Owners fill the small water tank of a mopping robot through a round hole and close it with this plug. The hole is 16 mm in diameter in a 2 mm thick plastic cover, with its edge broken by 0.3 mm. Taking the hole's centre and the cover's top as datum, there is 1.4 mm of height above the cover when the tank slides into the robot, and at least 20 mm of free surface all round. Below the cover the tank is open. The plug must come out with wet fingers and stay tight while the robot bumps about. A small pump draws water from the tank, which has no other air inlet. One goes into each robot, 60,000 a year.

Wet fingers and a plain round hole suggest a soft push-in plug, and silicone stays elastic in water.

The plug's body is 16.6 mm across, 0.6 mm more than the hole, and grips by that squeeze. It is hollow, with a wall of about 1.8 mm, so it gives way without much force. The last millimetre tapers to 14.8 mm to find the hole. In all it reaches 5 mm below the cover's top, 3 mm into the tank.

A 1 mm flange of 21 mm diameter stops it on the cover and leaves 0.4 mm of headroom. On one side the flange grows into a tab that ends 18 mm from the centre, to be lifted with a finger.

A 0.8 mm hole through the middle lets air in as the pump draws; without it the tank would go under vacuum and the flow would stop. The cost is a few drops if the full tank is turned over.

CAD program (build123d, mm):

```python
"""Filler plug."""

import math
from build123d import *

ADD = Mode.ADD
CUT = Mode.SUBTRACT
FILLER_D = 16


def oblong(size, *places, turn=0, grow=0):
    with BuildSketch() as outline:
        with Locations(*(places or [(0, 0)])):
            SlotOverall(size[0] + 2 * grow, size[1] + 2 * grow, rotation=turn)
    return outline.sketch


def poly(*points):
    """A polygon; a third number rounds that corner."""
    corners = [point[:2] for point in points]
    turning = sum(a[0] * b[1] - a[1] * b[0] for a, b in zip(corners, corners[1:] + corners[:1]))
    with BuildSketch() as outline:
        Polygon(*(corners if turning > 0 else corners[::-1]), align=None)
        for x, y, r in (point for point in points if len(point) == 3):
            fillet(outline.vertices().sort_by_distance((x, y))[0], r)
    return outline.sketch


PLANES = {"z": (Plane.XY, 1), "x": (Plane.YZ, 1), "y": (Plane.XZ, -1)}


def slab(outline, start, end, mode=ADD, along="z", draft=0):
    """An extrusion."""
    plane, sense = PLANES[along]
    way = plane.z_dir * sense * math.copysign(1, end - start)
    extrude(plane.offset(sense * start) * outline, amount=abs(end - start), dir=way, taper=draft, mode=mode)


def turned(profile, places=((0, 0),), mode=ADD, along="z", arc=(0, 360)):
    """A profile of (radius, level) revolved at each place."""
    plane, sense = PLANES[along]
    with BuildPart() as body:
        revolve(Plane.XZ.rotated((0, 0, arc[0])) * poly(*((r, sense * level, *corner) for r, level, *corner in profile)), Axis.Z, arc[1] - arc[0])
    with Locations(*(plane.location * Pos(*at) for at in places)):
        add(body.part, mode=mode)


def rods(d, places, start, end, mode=ADD, along="z"):
    turned([(0, start), (d / 2, start), (d / 2, end), (0, end)], places, mode, along)


r = FILLER_D / 2
with BuildPart() as plug:
    turned([(0, 1), (r + 2.5, 1), (r + 2.5, 0), (r + 0.3, 0), (r + 0.3, -4), (r - 0.6, -5), (r - 1.6, -5), (r - 1.5, -0.4), (0, -0.4)])
    slab(oblong((14, 8), (-r - 3, 0)), 0, 1)
    rods(0.8, [(0, 0)], -1, 1, CUT)  # lets air into the tank as the pump draws

result = plug.part
```
